Background: a knob turns this part, which moves a non-rotating screw along its axis. Datum: the end facing the valve.

- Screw: stainless, left-hand trapezoidal, 14 mm, 2 mm pitch, two starts. A 16 mm hub on it must come to rest 4 mm inside the datum when the valve is open. The thread starts 6 mm beyond the hub.
- From open, the screw moves 25.7 mm out past the datum. Its thread is 37 mm long.
- Two ball bearings, 25 x 42 x 9 mm, at 0 to 9 mm and 19 to 28 mm from the datum. Their inner rings end at 30.5 mm diameter. They take thrust both ways.
- Knob: 25 mm bore from 28.5 to 46 mm, held by a radial M8 set screw at 40.5 mm.
- Worst load 3.8 kN and 5 N·m. Greased, in room air.
- Quantity: 400 a year.

Phosphor bronze lets the thread run on a stainless screw without seizing, and the same piece can carry the bearings and the knob, so everything stays on one axis. It is turned from bar, 46 mm long.

A collar, 29 mm in diameter and 10 mm wide, stands between the bearings and passes thrust to either one. It stays below 30.5 mm, so it touches only the inner rings. The journals are 25.01 mm for a light press fit. The knob's end is 24.96 mm and slides in.

The mouth is 16.5 mm wide and 4 mm deep, and its floor is the stop for the hub. The thread behind it is 18 mm long. Open, 12 mm engages, or six ridges: 3,800 / (6 × π × 13 × 1) = 15.5 MPa, moderate for bronze.

Beyond the thread the bore opens to 15 mm. A flat 0.5 mm deep gives the set screw a seat, over a wall of 4.5 mm.

The part in CadQuery (millimetres):

```python
"""Drive nut."""

from math import radians, tan
import cadquery as cq

EDGE = 0.5
DRIVE_X = 238
DRIVE_T = 3
REGISTER_H = 1.5
HOUSING_X = DRIVE_X + DRIVE_T
BEARING_BORE = 25
BEARING_W = 9
JOURNAL_D = 25.01  # k6 in the inner rings
NUT_X = HOUSING_X + REGISTER_H
NUT_L, COLLAR_D, COLLAR_W, NUT_THREAD_L, NUT_CLEAR, FLAT_H, FLAT_L = 46, 29, 10, 18, 15, 0.5, 11
JOURNAL_L = 2 * BEARING_W + COLLAR_W
THREAD_D, PITCH, STARTS = 14, 2, 2  # Tr14 x 4 (P2) left hand, so that clockwise shuts
NUT_ROOT_D = 14.5
ROOT_W = 0.7
FLANK = 15
HUB_D = 16
HUB_L = 11
CROSS_PIN_AT = 4.5
CROSS_PIN_X = 240
RUN_FIT = 0.04
HUB_X = CROSS_PIN_X - CROSS_PIN_AT
NUT_MOUTH_H = HUB_X + HUB_L - NUT_X  # open, the screw's hub stops on its floor


def disc(d, start, end):
    """A cylinder on the z axis of the part in hand."""
    return cq.Workplane("XY", origin=(0, 0, start)).circle(d / 2).extrude(end - start)


def thread_grooves(root_d, crest_d, start, end):
    """Turns of the left-hand trapezoidal groove, one at each pitch, so that they make both starts."""
    wide = ROOT_W / 2 + abs(crest_d - root_d) / 2 * tan(radians(FLANK))
    helix = cq.Wire.makeHelix(PITCH * STARTS, PITCH * STARTS, root_d / 2, lefthand=True)
    turn = (
        cq.Workplane("XZ")
        .polyline([(root_d / 2, -ROOT_W / 2), (crest_d / 2, -wide), (crest_d / 2, wide), (root_d / 2, ROOT_W / 2)])
        .close()
        .sweep(cq.Workplane(obj=helix), isFrenet=True)
    )
    return [turn.translate((0, 0, start + n * PITCH)) for n in range(-STARTS, round((end - start) / PITCH) + 1)]


nut = (
    disc(JOURNAL_D, 0, JOURNAL_L)
    .union(disc(BEARING_BORE - RUN_FIT, JOURNAL_L, NUT_L))
    .edges("<Z or >Z")
    .chamfer(EDGE)
    .union(disc(COLLAR_D, BEARING_W, BEARING_W + COLLAR_W))
    .cut(disc(THREAD_D - PITCH, 0, NUT_L))
    .cut(disc(HUB_D + EDGE, 0, NUT_MOUTH_H))
    .cut(disc(NUT_CLEAR, NUT_MOUTH_H + NUT_THREAD_L, NUT_L))
)
for groove in thread_grooves(NUT_ROOT_D, THREAD_D - PITCH - EDGE, NUT_MOUTH_H - PITCH / 2, NUT_MOUTH_H + NUT_THREAD_L):
    nut = nut.cut(groove)

# flat for the set screw
flat = cq.Workplane("XY", origin=(0, BEARING_BORE / 2, NUT_L - FLAT_L)).box(
    BEARING_BORE, 2 * FLAT_H, FLAT_L, centered=(True, True, False)
)
nut = nut.cut(flat)

result = nut
```
